Each rubber track of a demolition robot is tightened by an M12 screw that pushes the idler's axle flange rearward along the hull's wall; the block that holds this screw is to be designed. The flange is 120 mm across and 20 mm thick, lies flat on the wall, and has its centre 110 mm behind the block's rear face in work. It slides 45 mm forward when the track is laid on. The wheels' inner faces are 32 mm from the wall and pass over the block's place then. Up to 8.4 kN acts along the screw, and a lock nut 18 mm across flats sits on the block's front. It works in mud; 200 are needed a year.

The screw must push on the flange's 20 mm thick rim, and its nut must turn beside the wall. With the axis 12.5 mm from the wall, the tip lands on the rim and the nut's corners, 10.4 mm from the axis, still clear the wall.

The block stands out 25 mm, so 7 mm remain to the wheels. It is 36 mm high. When the idler is slid forward for a new track, its flange stops 5 mm short of the block.

I cut it by laser from 20 mm S355 plate, so the plate's thickness becomes the length along the screw. That gives 1.7 diameters of M12 thread. At the wall the load bends it with 8,400 x 12.5 = 105,000 N mm, and 105,000 / 2,400 = 44 MPa. It is welded to the hull and tapped afterwards, so heat can't distort the thread.

The front edge at the wall must stay free of weld: the nut's corners pass 12.5 - 10.4 = 2.1 mm from the wall, and a 4 mm fillet there would catch them. The load presses that edge against the wall and pulls at the rear one. So a 4 mm fillet, 2.8 mm in the throat, runs along the rear, top and bottom edges only; at the rear it ends 1 mm short of the flange when that is slid forward. The rear run alone takes the bending, 105,000 / 20 = 5,250 N, at 5,250 / (36 x 2.8) = 52 MPa. All three share the thrust at 8,400 / (76 x 2.8) = 39 MPa. Together that is 65 MPa, which is low for a weld on S355.

The part in OpenSCAD (millimetres):

```openscad
// Jack block. z runs forward along the screw's axis from the rear face, x is upright, and the hull's wall lies 12.5 from the axis along y.

$fn = 96;

JACK_BLOCK = [20, 36, 25];

length = JACK_BLOCK[0];
height = JACK_BLOCK[1];
width = JACK_BLOCK[2];

bore = 12;
eps = 0.01;

difference() {
    translate([-height / 2, -width / 2, 0])
        cube([height, width, length]);
    translate([0, 0, -eps])
        cylinder(d = bore, h = length + 2 * eps);
}
```
